Two of these springs, side by side on a 10 mm pivot pin, close a hand clamp that holds a filter funnel on its base. With the clamp closed on the funnel, the inner faces of its two levers, in 3 mm aluminium sheet, lie 11 mm above and 9 mm below the pin's axis, and the pair shares 37.4 mm between the lever's sides; the jaws, 46 mm from the pin, need at least 45 N there, and squeezing the handles turns the levers 18.2° closer with no more than 60 N at 80 mm from the pin. Yearly demand is 9,000, and the clamps are rinsed with water, detergent and ethanol and steamed at 121 °C.

Per spring, the limits are 45 × 46 / 2 = 1,035 N mm with the clamp closed and 60 × 80 / 2 = 2,400 N mm with the handles squeezed. A torsion spring fits round the pin and pushes both levers directly.

I coil it from 2.8 mm stainless spring wire, about 5.5 turns at 14.6 mm mean diameter. That gives an estimated 39 N mm per degree. Wound 34° in the closed clamp, it delivers about 1,320 N mm, or 57 N at the jaws from the pair. At full squeeze, 52°, it reaches about 2,030 N mm, or 51 N at the handles. The wire then bears 32 × 2,030 / (π × 2.8³) = 940 MPa, a little over half its strength.

The coil is 17.4 mm outside, which clears the lower lever by 0.3 mm. Its 11.8 mm bore leaves room round the pin as the coil tightens.

Each leg ends in a round heel that bears on the lever, with the cut end turned away, so no sharp edge digs into the soft sheet.

CAD program (CadQuery, mm):

```python
"""Clamp spring, drawn as it sits in the closed clamp, already wound 34°.

Coil it with its legs 34° further apart than drawn, or it won't press on the closed clamp.
The pin's axis is z; x points to the handles and y up.
"""

from math import atan2, degrees, hypot
import cadquery as cq

SKIRT_END = -14.4
FLANGE_TOP = 5
PIVOT_Z = -6
SHEET = 3
ROCKER_H = 0.6
TOP, BOTTOM = FLANGE_TOP + SHEET - PIVOT_Z, SKIRT_END - ROCKER_H - SHEET - PIVOT_Z
WIRE = 2.8
COIL_R = 7.3
COIL_PITCH = 2.9
COILS = 5
HEEL_X, TOE, TOE_L = 15, 25, 3  # each leg bears on a round heel, with its cut end turned away from the lever
RISES = (TOP - SHEET - COIL_R - WIRE / 2, BOTTOM + SHEET + COIL_R + WIRE / 2)  # of the upper and the lower heel, from the coil
LEG_UP, LEG_DOWN = (degrees(atan2(abs(rise), HEEL_X)) for rise in RISES)
LEG_UP_L, LEG_DOWN_L = (hypot(rise, HEEL_X) for rise in RISES)
WRAP = 360 * COILS + 180 - LEG_UP - LEG_DOWN
COIL_L = COIL_PITCH * WRAP / 360

helix = cq.Wire.makeHelix(COIL_PITCH, COIL_L, COIL_R, center=cq.Vector(0, 0, -COIL_L / 2))
spring = (
    cq.Workplane("XZ", origin=(COIL_R, 0, -COIL_L / 2))
    .circle(WIRE / 2)
    .sweep(helix, isFrenet=True)
    .rotate((0, 0, 0), (0, 0, 1), 90 + LEG_UP)
)

for side, rise, angle, leg in zip((1, -1), RISES, (LEG_UP, LEG_DOWN), (LEG_UP_L, LEG_DOWN_L)):
    def tip():
        return spring.faces("%PLANE").faces("<Z" if side > 0 else ">Z").val()

    end = tip()
    spring = spring.union(cq.Solid.extrudeLinear(end, end.normalAt() * leg))
    spring = spring.union(
        cq.Solid.revolve(tip(), angle + TOE, cq.Vector(HEEL_X, rise, 0), cq.Vector(HEEL_X, rise, -side))
    )
    end = tip()
    spring = spring.union(cq.Solid.extrudeLinear(end, end.normalAt() * TOE_L))

result = spring
```
